This bracket holds one wheel's gearmotor to a robot's 5052 hull. Measure outboard from the hull's centre plane, aft from the axle, and up from a level 6 mm above the axle.

- Hull: a ledge at -47, out to 264. The wall's outer face leans from 163 at the ledge to 144 at 6, is upright to 84, then slopes to 162 at 102 and is upright to 184.
- Gearbox: its rear face is at 42 aft, with six M6 threads at 201 and 241 outboard, and -35, 26 and 87 up. The face reaches down to -45, and from 176 to 266 outboard.
- Behind that face, at 193 outboard, stand a release shaft with a 20.4 mm circlip at -13, and a 14 mm screw head at 56.
- Motor: upright, 78 mm across, at 221 outboard and 16 forward. Its flange screws end at 105 up.
- Tyre: inner side at 264.

The gearmotor slides on from the front. A kerb gives 2 kN aft and 1.5 kN up at 323 outboard. Mud and rain; 12 a year.

The kerb's push is the hard case: it acts 102 mm outboard of the screws' middle and tries to bend the bracket backward. It gives 204 N m about the vertical, or 1.7 kN on each of three screws in a column 40 mm from the other.

I use 7.9 mm 5052, welded to wall and ledge with 4 mm fillets on both sides. The gearbox lies only 2 mm above the ledge, so the front fillet under it is dressed back to 1.5 mm, or the gearbox won't seat. The upright plate ends at 258 mm, which leaves 6 mm of ledge for the weld to turn its edge. The top folds forward at 123 mm, above the motor's flange screws, and runs along the wall to 50 mm ahead of the axle as a brace. A cut-out of 41 mm radius, open to the front and outboard, lets the motor slide in with 2 mm to spare. Outboard, the fold stops 13 mm behind the axle.

Two 24 mm holes clear the release shaft's circlip and the screw head. The cut-out comes within 5 mm of the bend and would distort, so it is milled after bending, and the holes are drilled in a jig. Local stress at the washers is still to be tested.

The part in CadQuery (millimetres):

```python
"""Near middle mount."""

import math
import cadquery as cq

DROP = 6  # the middle axle sits lower, which eases skid turns; under load its tyres flatten
MOTOR_X = 221
MOTOR_V = -16
MOUNT_T, PLATE, SHEET = 7.9, 4.8, 3.2  # 5/16, 3/16 and 1/8 inch
MOUNT_BEND = 12
PLATE_BEND = 6
HULL_HALF = 144
DECK = 266
WAIST_STEP, WAIST_LOW, WAIST_HIGH = 18, 102, 184
WAIST_HALF = HULL_HALF + WAIST_STEP
SKID_KNEE = 6
SKID_TOP = -47
SKID_LEAN = 20
SKID_EDGE = 240
WELD_GAP = 0.2
MOUNT_EDGE, SHELF_TOP, SHELF_NOSE, SHELF_GAP, SHELF_CHEEK = 258, 123, -50, 2, 29  # the shelf's outer cheek ends that far behind the motor's axis
MOUNT_COLUMNS, MOUNT_ROWS, MOUNT_ROW_PITCH, MOUNT_MIDDLE = 40, 3, 61, 32  # the gearbox's six M6
MOUNT_ACCESS = 24
CLEAR = {3: 3.4, 4: 4.5, 5: 5.5, 6: 6.6, 8: 9}
JOINT_V, COVER_T = 31, 11
MOUNT_V = JOINT_V + COVER_T
LEAD_IN = 0.5
FILLER_U = -28
FILLER_W = 62
RELEASE_U = -28
RELEASE_W = -7
CAN_D = 78
Z = cq.Vector(0, 0, 1)
SIDES = (-1, 1)


def skin(line, thickness, radius, depth):
    """Corners, with their radii, of the face that lies `depth` to the left of a bent sheet's `line`."""
    points = [cq.Vector(*p) for p in line]
    ways = [(b - a).normalized() for a, b in zip(points, points[1:])]
    out = []
    for point, before, after in zip(points, [ways[0], *ways], [*ways, ways[-1]]):
        corner = point + Z.cross(before + after) * (depth / (1 + before.dot(after)))
        turn = before.cross(after).z
        out.append((corner.x, corner.y) if abs(turn) < 1e-9 else (corner.x, corner.y, radius + (thickness - depth if turn > 0 else depth)))
    return out


SIDE_LINE = [
    (SKID_EDGE, SKID_TOP),
    (HULL_HALF + (SKID_KNEE - SKID_TOP) * math.tan(math.radians(SKID_LEAN)), SKID_TOP),
    (HULL_HALF, SKID_KNEE),
    (HULL_HALF, WAIST_LOW - WAIST_STEP),
    (WAIST_HALF, WAIST_LOW),
    (WAIST_HALF, WAIST_HIGH),
    (HULL_HALF, WAIST_HIGH + WAIST_STEP),
    (HULL_HALF, DECK - SHEET),
]  # the side plate's outer face, from the skid's edge up
MOUNT_HOLES = [(i * MOUNT_COLUMNS / 2, MOUNT_MIDDLE + (k - 1) * MOUNT_ROW_PITCH) for i in SIDES for k in range(MOUNT_ROWS)]

wall = skin(SIDE_LINE, PLATE, PLATE_BEND, -WELD_GAP)
fold, slot = SHELF_TOP - MOUNT_T - MOUNT_BEND, CAN_D / 2 + SHELF_GAP
inner, foot = wall[4][0], wall[0][1]
back = MOUNT_V + MOUNT_T
bend_start = MOUNT_V - MOUNT_BEND

mount = (
    cq.Workplane("XZ", origin=(0, MOUNT_V, 0))
    .polyline([(MOUNT_EDGE, foot), *[p[:2] for p in wall[1:5]], (inner, fold), (MOUNT_EDGE, fold)])
    .close()
    .extrude(-MOUNT_T)
)
for x, z, radius in wall[1:4]:
    mount = mount.edges(cq.selectors.NearestToPointSelector((x, MOUNT_V + MOUNT_T / 2, z))).fillet(radius)

shelf = (
    cq.Workplane("YZ", origin=(inner, 0, 0))
    .moveTo(back, fold - LEAD_IN)
    .lineTo(back, fold)
    .tangentArcPoint((bend_start, SHELF_TOP), relative=False)
    .lineTo(SHELF_NOSE, SHELF_TOP)
    .lineTo(SHELF_NOSE, SHELF_TOP - MOUNT_T)
    .lineTo(bend_start, SHELF_TOP - MOUNT_T)
    .tangentArcPoint((MOUNT_V, fold), relative=False)
    .lineTo(MOUNT_V, fold - LEAD_IN)
    .close()
    .extrude(MOUNT_EDGE - inner)
)

motor_slot = (
    cq.Workplane("XY", origin=(MOTOR_X, MOTOR_V, SHELF_TOP))
    .circle(slot)
    .extrude(-MOUNT_T)
    .moveTo(0, -slot)
    .rect(2 * slot, 2 * slot)
    .extrude(-MOUNT_T)
    .moveTo(slot / 2, SHELF_CHEEK / 2)
    .rect(slot, SHELF_CHEEK)
    .extrude(-MOUNT_T)
)

holes = (
    cq.Workplane("XZ", origin=(MOTOR_X, MOUNT_V, -DROP))
    .pushPoints(MOUNT_HOLES)
    .circle(CLEAR[6] / 2)
    .pushPoints([(RELEASE_U, RELEASE_W), (FILLER_U, FILLER_W)])
    .circle(MOUNT_ACCESS / 2)
    .extrude(-MOUNT_T)
)

result = mount.union(shelf).cut(motor_slot).cut(holes).mirror("YZ")
```
